Three suction cups on a robot's tool hold a moulded pail by its floor. Each cup needs a block that holds it off a round mounting plate and feeds it with vacuum. That makes 180 blocks a year, all alike.

Take the plate's face as datum, with the cup's axis square to it. Two M5 countersunk screws come through the plate, 13 to either side of the axis, and reach about 8 into your part. The cup has a G1/8 male thread, 7.5 long, and its seat must be 40 in front of the plate. The lip is another 24 out.

One 6 mm tube supplies all three cups in a chain, through G1/8 fittings with 6 mm threads. The airway must be at least 3 wide throughout. The next block stands 92 away.

The cup pulls outward with 42 N and takes 10 N sideways at its lip.

Since the air has to run from cup to cup, the block is its own tee piece. A 5.5 mm bore crosses it 20 mm above the plate, with a G1/8 port at each end, and a 4.5 mm bore leads from there to the cup. The last block in the chain gets a plug in its spare port, so all three can be the same.

It is 40 long, as the cup's seat asks. The width of 34 takes two ports, each threaded 9 deep, back to back with solid metal between. The 42 mm across the screws leaves 8 mm from each screw's centre to the edge. The M5 threads are 13 deep and end below the cross bore.

The forces are small: 10 N at 64 mm is 0.64 N m. Aluminium 6061, milled in two set-ups with the side ports drilled in a jig, is ample. The long corners have 6 mm chamfers, and the block is anodised black.

CAD program (CadQuery, mm):

```python
"""Cup holder."""

import cadquery as cq

G18 = 9.73  # G1/8 air port, ISO 228
PITCH = {3: 0.5, 4: 0.7, 5: 0.8, 6: 1, 8: 1.25, G18: 0.907, 10: 1.5, 12: 1.75, 20: 2.5}
HOLDER_LENGTH, HOLDER_WIDTH, HOLDER_HEIGHT, HOLDER_CHAMFER, HOLDER_PORT, HOLDER_SCREWS = 40, 34, 42, 6, 20, 26
AIRWAY = 5.5

TOP = cq.Workplane("XY", origin=(0, 0, HOLDER_LENGTH))
BOTTOM = cq.Workplane("YX")
FRONT = cq.Workplane("XZ", origin=(0, -HOLDER_WIDTH / 2, HOLDER_PORT))
BACK = cq.Workplane("ZX", origin=(0, HOLDER_WIDTH / 2, HOLDER_PORT))
HOLDER_HOLES = [(0, -HOLDER_SCREWS / 2), (0, HOLDER_SCREWS / 2)]


def drilled(part, face, diameter, depth, points=((0, 0),)):
    return part.copyWorkplane(face).pushPoints(points).hole(diameter, depth)


def tapped(part, face, size, depth, points=((0, 0),)):
    """A blind thread, with its core hole three pitches deeper."""
    pitch = PITCH[size]
    part = drilled(part, face, size, depth, points)
    return drilled(part, face, round(size - pitch + 0.01, 1), depth + 3 * pitch, points)


holder = (
    cq.Workplane("XY")
    .box(HOLDER_HEIGHT, HOLDER_WIDTH, HOLDER_LENGTH, centered=(True, True, False))
    .edges("|Z")
    .chamfer(HOLDER_CHAMFER)
)
for face in (TOP, FRONT, BACK):
    holder = tapped(holder, face, G18, 9)
holder = drilled(holder, FRONT, AIRWAY, HOLDER_WIDTH)
holder = drilled(holder, TOP, AIRWAY - 1, HOLDER_LENGTH - HOLDER_PORT)
holder = tapped(holder, BOTTOM, 5, 13, HOLDER_HOLES)

result = holder
```
